A small gearbox reverses a pool cleaner's track. Two gears turn opposite ways at 70 rpm on one axis; a sliding piece between them locks the output to either. Design that piece.

Distances along the axis are from the middle between the gears:

- The output hub has six splines, 10.2 mm at the root, 12.6 mm at the tip, 3 mm wide, from -10.85 to 10.85.
- Each gear's face is at 13.8. Three dogs stand on it to 11.0, 30 degrees wide, out to radius 10.5, round a nose of radius 6.7.
- A fork moves the piece with two 3.6 mm pins, from above and below. They reach in to radius 8.4 and travel 6.8 to each side. The fork's arms clear radius 10.9.
- A spring snaps the fork over once it has passed the middle. The piece must not move before that.

The snap gives about 5 N. A jammed track loads the piece with 1.37 N m, under sandy water without grease. Yearly need: 60,000.

The timing of the snap sets the shape: a spool whose groove is much wider than the pins. The pins travel 13.6 mm and the spool only 5.8 mm, so 7.8 mm must be lost. An 11.5 mm groove does that, and the fork is 1 mm past its middle before it touches the far flange.

The spool is 16 mm long, with three dogs of 2.8 mm on each end. In the middle it clears both gears by 0.2 mm. At either end of its travel the dogs overlap by 2.7 mm.

Each dog is 30 degrees wide and finds a 90 degree gap, so it drops in while the gears turn. Rounded crests help it in and out. At 1.37 N m each dog carries 52 N, about 3 MPa in shear.

It is moulded in acetal, which slides wet without grease. The spline bore is widest at its ends, so that a core pin draws out each way.

The model, in build123d:

```python
"""Shifter. A spool on the clutch hub's splines. Its groove is so wide that the fork passes its dead centre before it takes the shifter along."""

import math
from build123d import *

LEAST_DRAFT = 0.6  # degrees, in the spline bore
SLIP = 0.15  # play on the hub's splines at the middle of the bore, on the diameter and on the width
DOGS, DOG_H, DOG_R, DOG_ARC, DOG_RAKE, DOG_CREST = 3, 2.8, (7, 10.5), 30, 8, 0.8
SPLINES, SPLINE_R, SPLINE_W = 6, (5.1, 6.3), 3
SHIFTER_L, SHIFTER_R, THROW = 16, 8.1, 5.8
FORK_ARM = 36
FORK_LEAN = 19
FORK_SWING = 23
YOKE_PIN_D = 3.6
ADD, CUT, KEEP = Mode.ADD, Mode.SUBTRACT, Mode.INTERSECT
SIDES = (1, -1)


def slope(degrees):
    return math.tan(math.radians(degrees))


def polar(r, degrees):
    return r * math.cos(math.radians(degrees)), r * math.sin(math.radians(degrees))


def at_x(x):
    """Sketch plane with (y, z) in it; lengths run toward +X."""
    return Plane.YZ.offset(x)


def at_z(z):
    return Plane.XY.offset(z)


def both_sides(half):
    """A symmetric outline from its right half."""
    return [*half, *((-u, v) for u, v in reversed(half) if u)]


def clockwise(points):
    return sum(a[0] * b[1] - a[1] * b[0] for a, b in zip(points, [*points[1:], points[0]])) < 0


def polygon(plane, points, r=0.0):
    with BuildSketch(plane) as sketch:
        Polygon(*(points[::-1] if clockwise(points) else points), align=None)
        if r:
            fillet(sketch.vertices(), r)
    return sketch.sketch


def turned(profile, mode=ADD, at=(0, 0)):
    """Revolves (r, z) points about the upright axis through at."""
    revolve(polygon(Plane((*at, 0), (1, 0, 0), (0, -1, 0)), profile), Axis((*at, 0), (0, 0, 1)), mode=mode)


def dogs(z, way, phase, inner):
    """Clutch dogs on the face at z. They are a third as wide as the room that they find, and their round crests let go cleanly."""

    def section(x):
        half, rake = x * slope(DOG_ARC / 2), DOG_H / 2 * slope(DOG_RAKE)
        with BuildSketch(at_x(x)) as sketch:
            add(polygon(Plane.XY, both_sides([(half + rake, z), (half - rake, z + way * DOG_H)])))
            fillet([v for v in sketch.vertices() if abs(v.Y - z) > 1], DOG_CREST)
        return sketch.sketch

    with BuildPart(mode=Mode.PRIVATE) as dog:
        loft([section(x) for x in (inner - 1, DOG_R[1] + 1)], ruled=True)
        turned([(inner, z - 4), (DOG_R[1], z - 4), (DOG_R[1], z + 4), (inner, z + 4)], KEEP)
    add([dog.part.rotate(Axis.Z, phase + 360 * k / DOGS) for k in range(DOGS)])


def splines(z, grow):
    with BuildSketch(at_z(z)) as sketch:
        Circle(SPLINE_R[0] + grow)
        with PolarLocations(0, SPLINES, 180 / SPLINES):
            Rectangle(SPLINE_R[1] + grow, SPLINE_W + 2 * grow, align=(Align.MIN, Align.CENTER))
    return sketch.sketch


FORK_REACH, FORK_HALF_THROW = polar(FORK_ARM, FORK_SWING / 2)

half, r = SHIFTER_L / 2, DOG_R[1]
groove = polar(FORK_HALF_THROW, FORK_LEAN)[0] + (YOKE_PIN_D + 0.1 - THROW) / 2
with BuildPart() as part:
    turned([(0, -half), (r, -half), (r, -groove), (SHIFTER_R, -groove), (SHIFTER_R, groove), (r, groove), (r, half), (0, half)])
    for way in SIDES:
        dogs(way * half, way, 180 / DOGS, DOG_R[0])
    loft([splines(z, SLIP / 2 + abs(z) * slope(LEAST_DRAFT)) for z in (-half, 0, half)], ruled=True, mode=CUT)

result = part.part
```
